Water enters a pool cleaner at its foot and leaves up a tube leaning 45°. This piece is the duct between, where a flapper beats ten times a second.

Datum: the tube's axis, from a point 37 mm above the foot's centre; "up" is square to it.

- Foot pad: grips a round edge 114 mm across, parallel to the floor, 28 to 31 mm above it.
- Flapper: 5 mm pin at 190 along, 15 up, with a 6 mm square head. Head 30 mm wide, lips at 134 mm radius; its nose rests 45.5 mm below the pin. It swings up 11° against a separate cover at 24.5 up.
- Cover: 2.5 mm thick, front edge at 44 along. A strap each side, at 173 along, catches under a lug at 10 up. Lips inside the duct, from 74 to 182 along, prop its walls; prongs keep the pin down in its slots.
- Body: end wall at 222.5 to 225, bore 45.2 mm. A hand nut beyond it: 44 mm thread, 4 mm pitch.
- Outlet tube: 40.6 mm bore over a 36 × 2.5 O-ring at 244.6.
- Ballast: screws each side at 32 and 138 along, 3 down.
- 60 kPa suction; 45 N on the pin; a 22 mm ball passes.
- Chlorinated water; 40,000 yearly.

The flange lies at 45° to the duct and neck, and all three must stay true to each other, so they are one ABS moulding. Two mould halves and three slides form it: one for the channel, one for the mouth, one for the neck.

The channel is open on top. Its slide draws out that way, and the flapper and pin drop in the same way. One pin slot is square, so the pin can't turn; both are blind.

Suction sets the wall. At 60 kPa, 3.2 mm over a height of 55 mm bows about 0.5 mm, fixed at the floor and propped at the top by the cover's lips; with its top edge free it would bow some 11 mm. Beside the flapper's head, where the gap is smallest, the baffle stiffens it.

A baffle closes the upper part of the inlet. It ends 23.5 mm above the floor, for the 22 mm ball, and leans 6°, which keeps it 1.5 mm off the lips. A rigid block over the cover's front edge takes the flapper's blow.

The neck carries a 54 mm shoulder that bears on the body's end wall, three turns of thread, and a groove that squeezes the O-ring by a fifth.

The model, in CadQuery:

```python
"""Valve housing."""

import math
import cadquery as cq

LEAN = 45
AXIS_Z = 37
WALL = 2.5
DRAFT = 1
CORE_DRAFT = 0.6
FACE_CONE = 3  # ring faces that lie along a mould's pull
PLAY = 0.3
THREAD_PITCH, THREAD_CREST, THREAD_FLANK = 4, 1, 23
NECK_THREAD = (226, 20, 22, 3)
SEAL_AT = 244.6
GLAND_W = 3.4
GLAND_DEPTH = 2
DUCT_HALF, DUCT_TOP, DUCT_FLOOR, DUCT_RISE_AT, DUCT_END, DUCT_END_FLOOR = 16, 24.5, -30.5, 75, 204, -17.5
DUCT_WALL = 3.2  # stiff enough that 0.6 bar of suction doesn't pinch the flapper
BAFFLE_AT, BAFFLE_EDGE, BAFFLE_LEAN = 52.7, -7, 6
FLANGE_R, FLANGE_Z, FLANGE_T = 57, 28, 3
NECK_BORE_R, NECK_END, SHOULDER_AT, SHOULDER_R = 15.9, 247.5, 220, 27
GUSSET_X, GUSSET_H, GUSSET_Y = -8, 18, 42
HOOK_FROM, HOOK_L, HOOK_H, HOOK_HALF, HOOK_GAP = 12, 4.5, 8, 6, 6
STRAP_AT = 173
LUG_W = 7
LUG_UP = 10
LUG_H = 1.3
LID_FROM = 44
PIVOT, PIVOT_D, PIVOT_HALF, PIVOT_PLAY = (190, 15), 5, 18.6, 0.05
PIVOT_HEAD = 6
PIVOT_PAD_W = 11
PIVOT_PAD_T = 2
WEIGHT_T = 10
POD_AT = (85, -3)
POD_SCREW_OUT = 53
SCREW_L = 9.5
SCREW_PILOT = 2.3
SCREW_BOSSES = (8, 6.5)
DUCT_OUT = DUCT_HALF + DUCT_WALL
NECK_R = NECK_THREAD[1]
POD_SCREWS = (POD_AT[0] - POD_SCREW_OUT, POD_AT[0] + POD_SCREW_OUT)


def sin(angle):
    return math.sin(math.radians(angle))


def cos(angle):
    return math.cos(math.radians(angle))


def tan(angle):
    return math.tan(math.radians(angle))


# the floor, seen from the valve housing
FLOOR = cq.Plane((-AXIS_Z * sin(LEAN), 0, -AXIS_Z * cos(LEAN)), (cos(LEAN), 0, -sin(LEAN)), (sin(LEAN), 0, cos(LEAN)))


def turned(points):
    """A round body about the x axis, from points (along, radius)."""
    return cq.Workplane("XY").polyline(points).close().revolve(360, (0, 0, 0), (1, 0, 0))


def thread_half(thread, radius):
    """Half the thickness of an outside thread."""
    return THREAD_CREST / 2 + (thread[2] - radius) * tan(THREAD_FLANK)


def outside_thread(thread):
    """The turns of a thread about the x axis."""
    root, crest = thread[1] - 0.3, thread[2]
    ridge = [(root, -thread_half(thread, root)), (crest, -THREAD_CREST / 2), (crest, THREAD_CREST / 2), (root, thread_half(thread, root))]
    helix = cq.Wire.makeHelix(THREAD_PITCH, THREAD_PITCH, thread[1])
    turn = cq.Workplane("XZ").polyline(ridge).close().sweep(helix, isFrenet=True)
    turns = cq.Workplane("XY")
    for k in range(thread[3]):
        turns = turns.add(turn.translate((0, 0, thread[0] + THREAD_PITCH * k)))
    return turns.rotate((0, 0, 0), (0, 1, 0), 90)


def side_prism(points, half):
    """An outline in x and z, drawn to both sides of y = 0 with draft."""
    outline = cq.Wire.makePolygon([(x, 0, z) for x, z in points], close=True)
    inset = outline.offset2D(-half * tan(DRAFT), "intersection")[0]
    left, right = [cq.Solid.makeLoft([outline, inset.moved(cq.Location((0, y, 0)))]) for y in (half, -half)]
    return cq.Workplane(obj=left).union(right)


def side_plane(along, up, y):
    """A plane beside the tube's axis, with z pointing outward."""
    return cq.Plane((along, y, up), (1, 0, 0), (0, math.copysign(1, y), 0))


def baffle_at(up):
    return BAFFLE_AT + (DUCT_TOP - up) * tan(BAFFLE_LEAN)


def duct_section():
    """The channel's drafted walls as y and up."""
    half = [(DUCT_HALF - (DUCT_TOP + 1 - up) * tan(CORE_DRAFT), up) for up in (DUCT_FLOOR - 1, DUCT_TOP + 1)]
    return half + [(-y, up) for y, up in half[::-1]]


def pin_slot(side):
    """The seat for one end of the pivot pin, as along and up: square for its head (side -1), round for its tip."""
    along, up = PIVOT
    half = (PIVOT_D if side > 0 else PIVOT_HEAD) / 2 + PIVOT_PLAY
    wide = half + (DUCT_TOP + 1 - up) * tan(CORE_DRAFT)
    slot = cq.Workplane("XZ").moveTo(along - half, up)
    if side > 0:
        slot = slot.threePointArc((along, up - half), (along + half, up))
    else:
        slot = slot.lineTo(along - half, up - half).lineTo(along + half, up - half).lineTo(along + half, up)
    return slot.lineTo(along + wide, DUCT_TOP + 1).lineTo(along - wide, DUCT_TOP + 1).close()


def channel_core():
    """The flapper's channel and the slots for its pin, open at the top."""
    top = DUCT_TOP + 1
    core = (
        cq.Workplane("XZ")
        .polyline([(baffle_at(DUCT_FLOOR), DUCT_FLOOR), (DUCT_RISE_AT, DUCT_FLOOR), (DUCT_END - 0.6, DUCT_END_FLOOR), (DUCT_END, top), (baffle_at(top), top)])
        .close()
        .extrude(DUCT_OUT, both=True)
        .intersect(cq.Workplane("YZ").polyline(duct_section()).close().extrude(SHOULDER_AT))
    )
    for side in (1, -1):
        core = core.union(pin_slot(side).extrude(-side * (PIVOT_HALF + 1)))
    ends = [(-PIVOT_HALF + PLAY, DUCT_FLOOR - 1), (PIVOT_HALF - PLAY, DUCT_FLOOR - 1), (PIVOT_HALF + PLAY, top), (-PIVOT_HALF - PLAY, top)]
    return core.intersect(cq.Workplane("YZ").polyline(ends).close().extrude(SHOULDER_AT))


def mouth_core():
    """The way in from the flange, to the baffle and under it."""
    half, floor, top = DUCT_HALF - 0.6, DUCT_FLOOR + 0.1, DUCT_TOP - WALL - 0.6
    length = 110
    widening = 2 * length * tan(CORE_DRAFT)
    baffle = (
        cq.Workplane("XZ")
        .polyline([(baffle_at(BAFFLE_EDGE) - WALL, BAFFLE_EDGE + 0.1), (baffle_at(BAFFLE_EDGE), BAFFLE_EDGE), (baffle_at(DUCT_FLOOR - 3), DUCT_FLOOR - 3),
                   (DUCT_RISE_AT, DUCT_FLOOR - 3), (DUCT_RISE_AT, DUCT_TOP), (BAFFLE_AT - WALL, DUCT_TOP)])
        .close()
        .extrude(DUCT_OUT, both=True)
    )
    return (
        cq.Workplane("YZ", origin=(baffle_at(DUCT_FLOOR) + 1, 0, (floor + top) / 2))
        .rect(2 * half, top - floor)
        .workplane(offset=-length)
        .rect(2 * half + widening, top - floor + widening)
        .loft()
        .cut(baffle)
    )


def neck_core():
    throat, end = DUCT_HALF - 0.8, NECK_END + 1
    return turned([(DUCT_END - 1, 0), (DUCT_END - 1, throat), (DUCT_END + WALL, throat + 0.1), (DUCT_END + WALL + 2, NECK_BORE_R),
                   (end, NECK_BORE_R + (end - DUCT_END - WALL - 2) * tan(CORE_DRAFT)), (end, 0)])


def fork_core():
    """The gap between the two prongs of the hook."""
    length, high = LID_FROM + HOOK_L - HOOK_FROM - 4, HOOK_H + 4
    widening = 2 * high * tan(DRAFT)
    return (
        cq.Workplane("XY", origin=(HOOK_FROM + 6 + length / 2, 0, DUCT_TOP + 1))
        .rect(length, HOOK_GAP)
        .workplane(offset=high)
        .rect(length + widening, HOOK_GAP + widening)
        .loft()
    )


def flange():
    """The round flange that carries the foot pad, as it stands over the floor. Its top falls away to both sides, for draft."""
    top, wide = FLANGE_Z + FLANGE_T, FLANGE_R + 1
    above = (
        cq.Workplane("YZ")
        .polyline([(0, top), (wide, top - wide * tan(CORE_DRAFT)), (wide, top + 2), (-wide, top + 2), (-wide, top - wide * tan(CORE_DRAFT))])
        .close()
        .extrude(wide, both=True)
    )
    return (
        cq.Workplane("XY", origin=(0, 0, FLANGE_Z))
        .circle(FLANGE_R)
        .extrude(FLANGE_T + 1)
        .edges("<Z")
        .chamfer(0.8)
        .cut(above)
    )


LID_SEAT = LID_FROM + HOOK_L + 1

roof, keel, end, lid_top = DUCT_TOP + DUCT_OUT * tan(DRAFT), DUCT_FLOOR - WALL - PLAY, DUCT_END + WALL, DUCT_TOP + WALL
gland, cone = NECK_R + PLAY - GLAND_DEPTH, tan(FACE_CONE)

relief = [(LID_SEAT, roof), (LID_SEAT - 1, DUCT_TOP - 0.5), (LID_FROM - 0.5, DUCT_TOP - 0.5), (LID_FROM - 1.5, roof)]  # the cover's edge tilts in here
part = (
    side_prism([(-45, keel), (DUCT_RISE_AT, keel), (end, DUCT_END_FLOOR - WALL - PLAY), (end, roof), *relief, (-45, roof)], DUCT_OUT)
    .edges()
    .filter(lambda e: abs(e.Center().y) > DUCT_OUT - 0.01 and e.Length() > 80 and e.Center().z < 0)
    .fillet(DUCT_WALL + PLAY)
)
part = part.cut(cq.Workplane(FLOOR).workplane(offset=FLANGE_Z + 1).rect(4 * FLANGE_R, 4 * FLANGE_R).extrude(-2 * FLANGE_R))

for side in (1, -1):  # pads round the slots for the pivot pin
    pad_l, pad_t = 2 * (DUCT_TOP - PIVOT[1]) + PIVOT_PAD_W, PIVOT_HALF + PIVOT_PAD_T - DUCT_OUT + 1
    narrowing = 2 * pad_t * tan(DRAFT)
    part = part.union(
        cq.Workplane(side_plane(PIVOT[0], DUCT_TOP, side * (DUCT_OUT - 1)))
        .slot2D(pad_l, PIVOT_PAD_W, 90)
        .workplane(offset=pad_t)
        .slot2D(pad_l - narrowing, PIVOT_PAD_W - narrowing, 90)
        .loft()
    )

# the cover's seat
part = part.cut(
    cq.Workplane("XY")
    .box(SHOULDER_AT, 3 * DUCT_OUT, DUCT_TOP, centered=(False, True, False))
    .translate((LID_SEAT - 1, 0, DUCT_TOP))
)

part = part.union(flange().val().moved(cq.Location(FLOOR)))
part = part.union(
    turned([(DUCT_END + 1, 0), (DUCT_END + 1, DUCT_OUT - 1), (end + 1, NECK_R), (SHOULDER_AT - PLAY, NECK_R), (SHOULDER_AT, SHOULDER_R), (SHOULDER_AT + WALL - 0.5, SHOULDER_R),
            (SHOULDER_AT + WALL + 0.5 * cone, SHOULDER_R - 0.5), (SHOULDER_AT + WALL + (SHOULDER_R - NECK_R) * cone, NECK_R),
            (SEAL_AT - GLAND_W / 2 - 0.1, NECK_R), (SEAL_AT - GLAND_W / 2, gland), (SEAL_AT + GLAND_W / 2, gland), (SEAL_AT + GLAND_W / 2 + 0.1, NECK_R),
            (NECK_END - 0.4, NECK_R), (NECK_END, NECK_R - 0.4), (NECK_END, 0)])
)
part = part.union(outside_thread(NECK_THREAD))

nose = LID_FROM + HOOK_L
part = part.union(
    side_prism([(HOOK_FROM, DUCT_TOP - 1), (LID_FROM - 0.1, DUCT_TOP - 1), (LID_FROM - 0.1, lid_top), (nose - 0.8, lid_top), (nose, lid_top + 0.8), (nose, DUCT_TOP + HOOK_H - 2),
                (nose - 2, DUCT_TOP + HOOK_H), (HOOK_FROM + HOOK_H + 4, DUCT_TOP + HOOK_H)], HOOK_HALF)
)

for side in (1, -1):
    wall = side * (DUCT_OUT - 1)
    lug = [(-1, 0), (LUG_H, 0), (LUG_H, 1), (0, 6), (-1, 6)]  # the lug for the cover's strap, ramped from above
    part = part.union(
        cq.Workplane("YZ", origin=(STRAP_AT, 0, 0))
        .polyline([(side * (DUCT_OUT + out), LUG_UP + 0.05 + up) for out, up in lug])
        .close()
        .extrude(LUG_W / 2, both=True)
    )
    for along, size in zip(POD_SCREWS, SCREW_BOSSES):
        boss = (
            cq.Workplane(side_plane(along, POD_AT[1], wall))
            .circle(size / 2 + (1 + WEIGHT_T) * tan(DRAFT))
            .extrude(1 + WEIGHT_T, taper=DRAFT)
        )
        pilot = (
            cq.Workplane(side_plane(along, POD_AT[1], side * (DUCT_OUT + WEIGHT_T)))
            .circle(SCREW_PILOT / 2)
            .workplane(offset=0.5 - SCREW_L)
            .circle(SCREW_PILOT / 2 - (SCREW_L - 0.5) * tan(CORE_DRAFT))
            .loft()
        )
        part = part.union(boss).cut(pilot)
    foot = FLANGE_Z + FLANGE_T - 1
    gusset = cq.Solid.makeLoft([
        cq.Wire.makePolygon([(GUSSET_X + u * thick, y, z) for u, z in ((-1, foot), (1, foot), (1, foot + high), (-1, foot + high))], close=True)
        for y, thick, high in ((wall, 1.2, GUSSET_H), (side * GUSSET_Y, 0.8, 1))
    ])
    part = part.union(gusset.moved(cq.Location(FLOOR)))

result = part.cut(channel_core()).cut(mouth_core()).cut(neck_core()).cut(fork_core())
```
